Design the outer shell of a boxing robot's right forearm and fist, 100,000 a year. It turns 60 degrees at the elbow and lands punches. A blocked fist sees up to about 3 N, plus the jolt.

Datum: the elbow's axis (z outward); x points to the knuckles, y to the thumb, angles from x toward y. The upper arm ends in an eye 10.4 mm wide, 8.6 across, with a 5.2 mm bore. The arm is 8.4 mm deep and lies at 151 degrees at rest, 91 with the hook closed. A tooth on the eye, its flat opposite the arm's centreline, stops further opening.

A 2 mm steel pin, 18 long and centred on z 0, crosses at x -5.5, y -3.3 and drives the elbow. A tie link 10.6 mm wide works this pin: it slides along the arm on the pin's side, 4.6 to 10 mm from the arm's centreline, and its foot reaches up to 6.6 mm past the elbow's axis.

The inner shell meets this one at z 0 up to x 31.3, then at z 5.2 from x 33.5. Its 2.3 mm screw comes outward along the axis from z -5.6. Its fist peg, 3 mm across and 3 long, stands at x 49.6.

The shell must look like a solid fist, yet swing lightly, so it is hollow ABS with 1.4 mm walls.

Its own boss is the elbow's pivot: 5 mm at the root, tapering a little for the mould, and reaching right through the arm's eye. The screw runs up the middle of it and clamps the inner shell to its end, so the joint needs no separate axle. The boss is 11.2 mm long for a 10.4 mm eye and cannot pinch it.

A fan-shaped slot in the 20.6 mm barrel lets the arm swing and the tie link reach the pin. One end, at 331 degrees, meets the tooth at rest. The other, at 62 degrees, meets the arm when the hook is closed.

A snug bore holds one end of the steel pin. At the fist, a six-sided socket, 2.93 mm across its flats, bites on the 3 mm peg and closes the seam without a second screw. The shell carries the outer halves of two knuckle studs, and a raised pad on the back of the fist.

CAD program (build123d, mm):

```python
"""Right forearm outer."""

from functools import cache
from math import cos, radians, sin, tan
from build123d import *

THIN_WALL = 1.4
DRAFT, RIB_DRAFT = 1, 0.6
COVE = 0.8
SCREW_HEAD = 4.4
PILOT_D, PILOT_L, CLEAR_D = 1.85, 7.5, 2.6
BOSS_D, SINK_D, TUBE_D, TUBE_FLOOR = 4.8, 5, 7.6, 1.5
PIN_SNUG = 2.06
ELBOW_CRANK = 6.4
ELBOW_SWING = {1: 45, -1: 60}  # the left elbow opens to a jab and the right one closes to a hook
BEND = {1: 102, -1: 29}  # left and right elbow, at rest
BARREL_D, BARREL_HALF, BARREL_BEVEL, SLOT_HALF, SLOT_DRAFT, ELBOW_PIN_L = 20.6, 12.4, 2, 5.6, 3, 18
WRIST = (7, 17, 4.6, 6)  # from, to, half height, half width
STEP, CUFF = (14.5, 25, 15, 15, 11, 4), (23, 31, 20.7, 18.2, 10, 2.2)  # from, to, half height, half width, corner, bevel
PALM, FINGERS, FINGER_W = (27, 48, 12.8, -10.3), (45, 59.4, 61, -12.6), 9
THUMB = (35, 45.3, 4.5, 16.9, -15)
HAND_SEAM, HAND_HALF, HAND_END, HAND_BACK = 5.2, 16.4, 60.4, 15
BUCKLE, BUCKLE_PIT = (36, 52.4, 19, 1.2, 12.6), (40, 48.4, 16.9)
FIST_PEG_X, FIST_LENGTH = 51, {1: 0.76, -1: 0.93}  # ahead of its cuff, the guarding fist is the shorter
FIST_PEG_D, FIST_BITE = 3, 0.07
STUD_D, STUD_Y, STUD_X, STUD_BEVEL, HAND_PAD = 15.8, 8.1, (56.5, 62.8), 0.9, (47, 56, 10.5, 1.2)  # the hooking fist has two studs, and a pad on its back
SIDES = (1, -1)  # for arms, left and right; for halves, outer and inner
X, Y, Z = Vector(1, 0, 0), Vector(0, 1, 0), Vector(0, 0, 1)
FAR = 150


def polar(r, angle, about=(0, 0)):
    return about[0] + r * cos(radians(angle)), about[1] + r * sin(radians(angle))


def rect(a0, a1, b0, b1):
    return [(a0, b0), (a1, b0), (a1, b1), (a0, b1)]


def whole(half):
    """An outline from its half on the side of +x."""
    return half + [(-a, b) for a, b in reversed(half) if a]


def sheet(axis, at):
    """The sketch plane square to an axis; its coordinates are the two others, in their order."""
    return {"x": Plane.YZ.offset(at), "y": Plane.XZ.offset(-at), "z": Plane.XY.offset(at)}[axis]


def drafted(sketch, axis, start, end, draft=RIB_DRAFT):
    """A flat sketch, extruded along an axis. It narrows toward the end by the draft, or widens if that is negative."""
    way = {"x": X, "y": Y, "z": Z}[axis] * (1 if end > start else -1)
    plane = sheet(axis, start)
    with BuildPart() as body:
        extrude(plane * sketch, abs(end - start), dir=way)
    solid = body.solid()
    sides = [face for face in solid.faces() if abs(face.normal_at().dot(way)) < 0.01]
    return solid.draft(sides, Plane(plane.origin, z_dir=way), draft) if draft else solid


def outline(points, corner=0, grow=0):
    """A polygon with round corners, whose sides may stand further out by grow."""
    if sum(a[0] * b[1] - a[1] * b[0] for a, b in zip(points, points[1:] + points[:1])) < 0:
        points = points[::-1]
    outward = [(Vector(b) - Vector(a)).cross(Z).normalized() for a, b in zip(points, points[1:] + points[:1])]
    with BuildSketch() as sketch:
        Polygon(*(Vector(p) + (m + n) * grow / (1 + m.dot(n)) for p, m, n in zip(points, outward[-1:] + outward, outward)), align=None)
        if corner:
            fillet(sketch.vertices(), corner)
    return sketch.sketch


def pad(axis, points, start, end, draft=RIB_DRAFT, corner=0, grow=0):
    """A drafted extrusion of a polygon: a rib, a lug or a pocket."""
    return drafted(outline(points, corner, grow), axis, start, end, draft)


def peg(at, way, d, length, draft=RIB_DRAFT):
    """A boss or a cored hole, d across where it starts."""
    plane = Plane(at, z_dir=way)
    if not draft:
        return Solid.make_cylinder(d / 2, length, plane)
    return Solid.make_cone(d / 2, d / 2 - length * tan(radians(draft)), length, plane)


def bore(at, way, d, length, lead=0.0):
    """A plain hole, with a lead-in at its mouth."""
    hole = peg(at, way, d, length, 0)
    return hole.fuse(peg(at, way, d + 2 * lead, lead, 45)) if lead else hole


def pilot(at, way, length=PILOT_L):
    """The cored hole in which a screw forms its thread."""
    return peg(at, way, PILOT_D + 0.06, length, 0.55).fuse(peg(at, way, PILOT_D + 0.6, 0.3, 45))


def sunk_hole(at, way, length, floor=TUBE_FLOOR):
    """Clearance hole and counterbore; at is on the face that the screw draws down, way points to its head."""
    return [bore(Vector(at) - way * 2, way, CLEAR_D, floor + 3), coved(peg(Vector(at) + way * floor, way, SINK_D, length, -RIB_DRAFT), -way, (SINK_D - SCREW_HEAD) / 2)]


def facet(a, b, c):
    a, b, c = Vector(a), Vector(b), Vector(c)
    return Plane(a, z_dir=(b - a).cross(c - a))


def flanks(axis, points):
    """The planes along an axis through a chain of points."""
    near, far = sheet(axis, 0), sheet(axis, 1)
    return [facet(near.from_local_coords(a), near.from_local_coords(b), far.from_local_coords(a)) for a, b in zip(points, points[1:])]


def faceted(middle, planes, wall=0.0, edge=0.0):
    """A block cut to its facets. With a wall: the room inside it. With an edge: its edges are rounded."""
    middle = Vector(middle)
    block = Solid.make_box(FAR, FAR, FAR, Plane(middle - Vector(FAR, FAR, FAR) / 2))
    for plane in planes:
        out = plane.z_dir if (plane.origin - middle).dot(plane.z_dir) > 0 else -plane.z_dir
        block = block.split(Plane(plane.origin - out * (wall + edge), z_dir=out), Keep.BOTTOM)
    return block.offset_3d([], edge) if edge else block


def leaning(at, out, pull, draft=DRAFT):
    """A face that looks along out, drafted for a mould half that leaves along pull."""
    return Plane(at, z_dir=out + pull * tan(radians(draft)))


def mirrored(part, plane=Plane.YZ):
    with BuildPart() as other:
        mirror(part, about=plane)
    return other.part


def coved(pocket, way, radius=COVE):
    """A pocket with a radius round its floor, which lies farthest along way."""
    return pocket.fillet(radius, pocket.faces().sort_by(Axis((0, 0, 0), way))[-1].edges())


def cuff_ring(half, sizes, wall):
    """Half of the cuff, or of the step behind it."""
    start, end, high, wide, corner, bevel = sizes
    with BuildPart() as ring:
        with BuildSketch(Plane.YZ.offset(start + wall)) as plan:
            add(outline(whole([(high + 0.3 - wall, -half * 6), (high - 1 - wall, half * (wide - wall))])))
            fillet(plan.vertices().sort_by(Axis.Y)[::half][2:], corner - wall)
        extrude(amount=end - start - 2 * wall)
        ends = ring.faces().filter_by(Axis.X).sort_by(Axis.X)
        chamfer([e for face in ends[:2 if sizes == CUFF else 1] for e in face.edges() if e.center().Z * half > -5], bevel - 0.6 * wall)
        for x, out in ((start + wall + 0.1, -X), (end - wall - 0.1, X)):
            split(bisect_by=leaning((x, 0, 0), out, Z * half, RIB_DRAFT), keep=Keep.BOTTOM)
    return ring.part


def forearm_side(half):
    """What lies on the outer (1) or inner (-1) side of the forearm's seam, which steps outward ahead of the cuff."""
    return pad("y", [(-60, 0), (CUFF[1] + 0.3, 0), (CUFF[1] + 2.5, HAND_SEAM), (110, HAND_SEAM), (110, half * 60), (-60, half * 60)], -60, 60, 0)


def ahead(x, side):
    return x if x < CUFF[1] else CUFF[1] + (x - CUFF[1]) * FIST_LENGTH[side]


def knuckle_studs(half, wall):
    start, end = STUD_X[0] - 2 * wall, STUD_X[1] - wall
    with BuildPart() as stud:
        add(bore((start, STUD_Y, HAND_SEAM), X, STUD_D - 2 * wall, end - start))
        if wall:
            split(bisect_by=leaning((0, 1.5 * FINGER_W - wall - 0.1, HAND_SEAM), Y, Z * half), keep=Keep.BOTTOM)
        else:
            chamfer(stud.faces().sort_by(Axis.X)[-1].edges(), STUD_BEVEL)
        for x, out in ((start + 0.1, -X), (end - 0.1, X)):
            split(bisect_by=leaning((x, 0, HAND_SEAM), out, Z * half, RIB_DRAFT), keep=Keep.BOTTOM)
    return [stud.part, mirrored(stud.part, Plane.XZ)]


@cache
def forearm_skin(half, side, wall=0.0):
    """The outer (1) or inner (-1) half of a forearm, right-handed."""
    pull = Z * half

    def lump(x0, x1, y0, y1, top, more=(), seam=0.0, bevel=0.0):
        x0, x1, low = ahead(x0, side), ahead(x1, side), top - half * bevel
        planes = [leaning((x0, 0, seam), -X, pull), leaning((x1, 0, seam), X, pull), leaning((0, y0, seam), -Y, pull), leaning((0, y1, seam), Y, pull)]
        planes += [Plane.XY.offset(top), Plane.XY.offset(-half * 10), *more]
        if bevel:
            planes += flanks("x", [(y0, low), (y0 + bevel, top)]) + flanks("x", [(y1, low), (y1 - bevel, top)]) + flanks("y", [(x1, low), (x1 - bevel, top)])
        return faceted(((x0 + x1) / 2, (y0 + y1) / 2, top - half * 4), planes, wall, wall / 2 or 0.45)

    def ramp(*points):
        return flanks("y", [(ahead(x, side), z) for x, z in points])

    with BuildPart() as skin:
        with BuildPart() as barrel:
            add(peg((0, 0, -half), pull, BARREL_D - 2 * wall, BARREL_HALF + 1 - wall, DRAFT))
            chamfer(barrel.edges().sort_by(Axis.Z)[::half][-1], BARREL_BEVEL - 0.6 * wall)
        add(lump(WRIST[0] - 2 * wall, WRIST[1] + 2 * wall, -WRIST[2], WRIST[2], half * WRIST[3]))
        add(cuff_ring(half, (STEP[0], STEP[1] + 2 * wall, *STEP[2:]), wall))
        add(cuff_ring(half, CUFF, wall))
        if half < 0:
            root, knuckle, tip, top = FINGERS
            add(lump(PALM[0] - wall, PALM[1] + 2 * wall, -PALM[2], PALM[2], PALM[3]))
            add(lump(root, tip + 1, -1.5 * FINGER_W, 1.5 * FINGER_W, top + wall / 2, ramp((knuckle - wall / 2, top), (tip - wall / 2, HAND_SEAM)) + ramp((knuckle - 1.4, top), (knuckle, top + 1.4)), bevel=1.3))
            if not wall:
                for y in (-FINGER_W / 2, FINGER_W / 2):  # grooves between the fingers
                    add(pad("x", [(y - 1.1, top - 0.2), (y, top + 1), (y + 1.1, top - 0.2)], ahead(root, side) - 1, ahead(tip, side), 0), mode=Mode.SUBTRACT)
                    groove = [Wire.make_polygon([(x - 0.9, y, z), (x + 0.2, y - 1.1, z), (x + 0.2, y + 1.1, z)]) for x, z in ((ahead(knuckle, side), top), (ahead(tip, side), HAND_SEAM + 0.5))]
                    add(Solid.make_loft(groove, ruled=True), mode=Mode.SUBTRACT)
            add(lump(*THUMB, bevel=1.2))
            add(lump(CUFF[1] - 2 + wall, HAND_END + 1.2, -HAND_HALF, HAND_HALF, -2.2, ramp((THUMB[1] + 0.7, -2.2), (HAND_END - 2, HAND_SEAM - 1)), HAND_SEAM))
            if not wall:
                add(lump(BUCKLE[0], BUCKLE[1], -BUCKLE[2], BUCKLE[2], BUCKLE[3], ramp((BUCKLE[1], BUCKLE[3] + 2.5), (BUCKLE[1] - 2.5, BUCKLE[3])) + ramp((BUCKLE[0], BUCKLE[3] + 2), (BUCKLE[0] + 2, BUCKLE[3])), HAND_SEAM))
        else:
            back = HAND_BACK - (HAND_PAD[3] / 2 if side < 0 else 0)
            add(lump(CUFF[1] - 3 - wall, HAND_END + 1.2, -HAND_HALF, HAND_HALF, back, ramp((CUFF[1], back - 1.8), (CUFF[1] + 5, back)), HAND_SEAM, 2.2))
            if side < 0 and not wall:
                add(pad("z", rect(HAND_PAD[0], HAND_PAD[1], -HAND_PAD[2], HAND_PAD[2]), back - 0.1, back + HAND_PAD[3], 25))
            if not wall:
                add(lump(BUCKLE[0], BUCKLE[1], -BUCKLE[2], BUCKLE[2], BUCKLE[4], seam=HAND_SEAM, bevel=1.2))
                for s in SIDES:
                    add(pad("z", rect(ahead(BUCKLE_PIT[0], side), ahead(BUCKLE_PIT[1], side), s * BUCKLE_PIT[2], s * 25), HAND_SEAM + 1.2, HAND_BACK, -DRAFT), mode=Mode.SUBTRACT)
        if side < 0:
            add(knuckle_studs(half, wall))
        if not wall:
            add(forearm_side(half), mode=Mode.INTERSECT)
    return skin.part


def mid_bend(side):
    return BEND[side] - side * ELBOW_SWING[side] / 2


def elbow_pin_at(side):
    return polar(ELBOW_CRANK, 270 - mid_bend(side))


def elbow_slot(half, side):
    """The upper arm's way through the barrel; its ends meet the arm and its tooth."""
    way = [180 - mid_bend(side) - ELBOW_SWING[side] / 2 - 29, 360 - mid_bend(side) + ELBOW_SWING[side] / 2]
    slot = [(0, 0)] + [polar(BARREL_D / 2 + 4, way[0] + (way[1] - way[0]) * k / 4) for k in range(5)]
    return pad("z", slot, half * SLOT_HALF, -half, -SLOT_DRAFT)


half = 1
side = -1

pull, cheek = Z * half, BARREL_HALF - 1
crank, fist = elbow_pin_at(side), ahead(FIST_PEG_X, side)
with BuildPart() as shell:
    add(forearm_skin(half, side))
    add([forearm_skin(half, side, THIN_WALL), elbow_slot(half, side)], mode=Mode.SUBTRACT)
    add([peg((*at, half * SLOT_HALF), pull, d, cheek - SLOT_HALF + 0.2, -RIB_DRAFT) & forearm_skin(half, side, THIN_WALL / 2) for at, d in (((0, 0), TUBE_D), (crank, 6.6))])
    add(bore((*crank, half * SLOT_HALF), pull, PIN_SNUG, ELBOW_PIN_L / 2 + 0.1 - SLOT_HALF, 0.3), mode=Mode.SUBTRACT)
    if half > 0:  # the elbow's pivot, and a socket for the peg
        add([peg((0, 0, SLOT_HALF), -Z, BOSS_D + 0.2, 2 * SLOT_HALF), peg((fist, 0, HAND_SEAM), Z, 5.6, HAND_BACK - HAND_SEAM - 1.2, -RIB_DRAFT)])
        with BuildSketch(Plane.XY.offset(HAND_SEAM)):  # six flats bite into the round peg
            with Locations((fist, 0)):
                RegularPolygon((FIST_PEG_D - FIST_BITE) / 2, 6, major_radius=False)
        extrude(amount=HAND_BACK - HAND_SEAM - 2, mode=Mode.SUBTRACT)
        add([pilot((0, 0, -SLOT_HALF), Z, cheek + SLOT_HALF - 1), peg((fist, 0, HAND_SEAM), Z, FIST_PEG_D + 0.7, 0.5, 45)], mode=Mode.SUBTRACT)
    else:
        add([peg((fist, 0, HAND_SEAM), -Z, 3.6, HAND_SEAM - FINGERS[3] - 1.5, -RIB_DRAFT), bore((fist, 0, HAND_SEAM), Z, FIST_PEG_D, 3)])
        add(sunk_hole((0, 0, -SLOT_HALF), -Z, 8, 2.4), mode=Mode.SUBTRACT)

result = mirrored(shell.part, Plane.XZ) if side > 0 else shell.part
```
